A steel M5 set screw clamps a current transformer on a live busbar with 500 N, and this part goes on the screw's end so that no bare steel comes within 8 mm of the bar. From the screw's axis the housing's face is 4.1 mm away, and the part has to slide down along it; a bracket stands 14 mm above the conductor's opening, which the part must leave clear when the screw is at rest. The part turns with the screw, must never stay behind when the screw is backed off, and has to be V-0. The yearly need is 60,000.

Glass-filled polyamide carries the thrust and insulates at once. The cap is 10 mm long, so the bare screw starts that far above the bar, or 9.5 mm at the two notches in the rim, and 4 mm of upward travel remains below the bracket.

The diameter is 7.8 mm at the mouth, which clears the housing's face by 0.2 mm. Draft of 0.5° brings it to 7.6 mm at the tip. With a 0.3 mm edge radius the tip bears on about 39 mm², or 13 MPa.

A plain push-on bore would let the cap drop off as the screw goes back up. I mould an M5 thread 6.5 mm deep, about eight turns, and screw the cap home on thread locker. The thread also shares the thrust with the 3.5 mm floor. The wall round it is 1.3 to 1.4 mm.

It is injection moulded, parted at the mouth, with a core that unscrews. A smooth, round cap would turn with that core. So the rim has two notches, 1 mm wide and 0.5 mm deep, by which the mould holds the cap still; at them the bare screw starts 9.5 mm above the bar, still beyond the 8 mm. The gate sits at the rim, away from the face that presses on the bar.

The part in OpenSCAD (millimetres):

```openscad
// Tip cap.

$fn = 96;

SMALL_DRAFT = 0.5;
CLAMP_D = 5;
CAP_D = 7.8;
CAP_L = 10;
CAP_R = 0.3;
CAP_FLOOR = 3.5;  // over it a moulded M5 thread holds the cap on and shares the thrust
NOTCH_W = 1;  // two notches in the rim, by which the mould holds the cap as the core unscrews
NOTCH_DEEP = 0.5;

eps = 0.01;
arc_steps = 24;

// Drafted body, narrow end down, with its bottom edge rounded
module body() {
    bottom_r = CAP_D / 2 - CAP_L * tan(SMALL_DRAFT);
    arc_x = bottom_r + CAP_R * tan(SMALL_DRAFT) - CAP_R / cos(SMALL_DRAFT);

    rotate_extrude()
        polygon(concat(
            [[0, 0]],
            [for (i = [0 : arc_steps])
                let (a = -90 + (90 - SMALL_DRAFT) * i / arc_steps)
                [arc_x + CAP_R * cos(a), CAP_R + CAP_R * sin(a)]],
            [[CAP_D / 2, CAP_L], [0, CAP_L]]
        ));
}

difference() {
    body();
    translate([0, 0, CAP_FLOOR])
        cylinder(d = CLAMP_D, h = CAP_L - CAP_FLOOR + eps);
    // Both notches, in one cut across the rim
    translate([-CAP_D, -NOTCH_W / 2, CAP_L - NOTCH_DEEP])
        cube([2 * CAP_D, NOTCH_W, NOTCH_DEEP + eps]);
}
```
